Four strips of eight 0.2 mL tubes, at 9 mm pitch with 6.0 mm bodies, are to be spun at 7,000 rpm in a small centrifuge. Each full tube pulls outward with up to 9 N. The rotor is pushed by hand onto a hub whose cone is 17.2 mm wide at the seat plane and narrows upward at 20° to its axis. Sprung hooks hold it by the edge of a 15.0 mm bore, 4.5 mm above the seat. Four dogs at the corners of a 17.2 mm square, 0.3 to 3 mm below the seat, turn it. A fixed cover lies 6.5 mm below the seat, recessed to 12 mm radius round the hub. Outside 22 mm radius it has fallen away, which leaves the tubes room down to 14 mm below the seat. Up to 16 mm above the seat, the lid leaves a radius of 50 mm. It gets washed, and 20,000 are wanted yearly.

Strips are straight, so the rotor is a trough instead of a disc: a flat middle with a wing on each side, both rising at 35°. The tubes' tips then point outward. Each wing takes two rows of eight, so the strips balance in opposite pairs.

The holes are 6.1 mm at 9 mm pitch, which leaves 2.9 mm of wall between them. Eight in a row need 69 mm, and the rotor is 74 mm long. Its rounded corners run at 46 mm radius, inside the lid's 50.

It is moulded in PC-ABS, with 2.5 mm walls in the middle and the wings. The mould halves meet inside the sloping holes, so no slides are needed. The end tubes also push along their row, and a spin test should cover them.

In the middle are a 20° conical bore and a 17.5 mm square socket. The socket's sides come to points that find their way past the dogs.

The part in CadQuery (millimetres):

```python
"""Strip rotor."""

from math import radians, tan
import cadquery as cq

DRAFT = 1
GAP = 0.3
ROTOR_WALL = 2.5
ROTOR_H = 15.5
BORE_D = 15
SQUARE = 17.5
CONE_D, CONE_ANGLE, BORE_L = SQUARE - GAP, 20, 4.5  # the cone on which a rotor sits
SOCKET_H, RAMP_ANGLE = 6.3, 30
STRIP_L, STRIP_FLAT, WING, WING_ANGLE, DIMPLE_PITCH = 74, 12, 19, 35, 29
STRIP_PITCH = 9
PCR_D = 6.1
WING_PLANE = cq.Plane(cq.Location((STRIP_FLAT, 0, ROTOR_WALL), (0, -WING_ANGLE, 0)))
DOWN = cq.Plane(origin=(0, 0, 0), xDir=(1, 0, 0), normal=(0, 0, -1))


def slope(angle):
    return tan(radians(angle))


def both_sides(*corners):
    """The corners of a right half, followed by their mirror images."""
    return [*corners, *[(-u, v) for u, v in reversed(corners)]]


def rounded_square(size, radius):
    return cq.Sketch().rect(size, size).vertices().fillet(radius)


def drive_socket():
    """A rotor's boss and square rim. The rim's sides come to points, which slide off the hub's dogs and turn it into line."""
    side = SQUARE / 2 + 2
    rim = cq.Workplane(DOWN).placeSketch(rounded_square(SQUARE + 3, 3.5)).extrude(SOCKET_H + 1, taper=DRAFT)
    opening = cq.Workplane(DOWN).placeSketch(rounded_square(SQUARE, 2)).extrude(SOCKET_H + 1, taper=-DRAFT)
    ramps = (
        cq.Workplane("XZ", origin=(0, side, 0))
        .polyline([(0, -SOCKET_H), *both_sides((side, side * slope(RAMP_ANGLE) - SOCKET_H), (side, 1))])
        .close()
        .extrude(2 * side)
    )
    ramps = ramps.union(ramps.rotate((0, 0, 0), (0, 0, 1), 90))
    boss = (
        cq.Workplane("XZ")
        .polyline([(0, 0), (BORE_D / 2 + 3, 0), (BORE_D / 2 + 3, ROTOR_WALL), (BORE_D / 2 + 1.5, BORE_L), (0, BORE_L)])
        .close()
        .revolve()
    )
    return rim.cut(opening).intersect(ramps).union(boss)


def cone_z(r):
    """Height at which the seat's cone has narrowed to this radius."""
    return (CONE_D / 2 - r) / slope(CONE_ANGLE)


def rotor_bore():
    r = BORE_D / 2
    return (
        cq.Workplane("XZ")
        .polyline([(0, 0), (CONE_D / 2, 0), (r, cone_z(r)), (r, BORE_L), (0, BORE_L)])
        .close()
        .revolve()
    )


top, under = [WING_PLANE.toWorldCoords((WING, 0, z)) for z in (0, -ROTOR_WALL)]
heel = STRIP_FLAT + ROTOR_WALL * slope(WING_ANGLE / 2)
strip = (
    cq.Workplane("XZ", origin=(0, STRIP_L / 2, 0))
    .polyline(both_sides((heel, 0), (under.x, under.z), (top.x, top.z), (STRIP_FLAT, ROTOR_WALL)))
    .close()
    .extrude(STRIP_L)
)
strip = strip.edges(
    cq.selectors.BoxSelector((-STRIP_FLAT - 1, -1, ROTOR_WALL - 0.5), (STRIP_FLAT + 1, 1, ROTOR_WALL + 0.5))
).fillet(1)
strip = strip.edges("|Y and <Z").fillet(3)

end = both_sides((under.x + 0.5, STRIP_L / 2), (STRIP_FLAT, STRIP_L / 2 - 1))
outline = [*end, *[(-x, -y) for x, y in end]]
plan = cq.Sketch().polygon([*outline, outline[0]]).vertices("<X or >X").fillet(3)

dimple = cq.Solid.makeCone(1.3, 0.8, 0.4)
dimples = cq.Workplane("XY").rarray(1, DIMPLE_PITCH, 1, 2).eachpoint(lambda loc: dimple.moved(loc))
holes = (
    cq.Workplane(WING_PLANE)
    .workplane(offset=-ROTOR_WALL - 0.5)
    .center(WING / 2, 0)
    .rarray(STRIP_PITCH, STRIP_PITCH, 2, 8)
    .circle(PCR_D / 2)
    .extrude(ROTOR_WALL + 1)
)

result = (
    strip.intersect(cq.Workplane("XY").placeSketch(plan).extrude(ROTOR_H, taper=DRAFT))
    .union(drive_socket())
    .cut(rotor_bore())
    .cut(dimples)
    .cut(holes)
    .cut(holes.rotate((0, 0, 0), (0, 0, 1), 180))
)
```
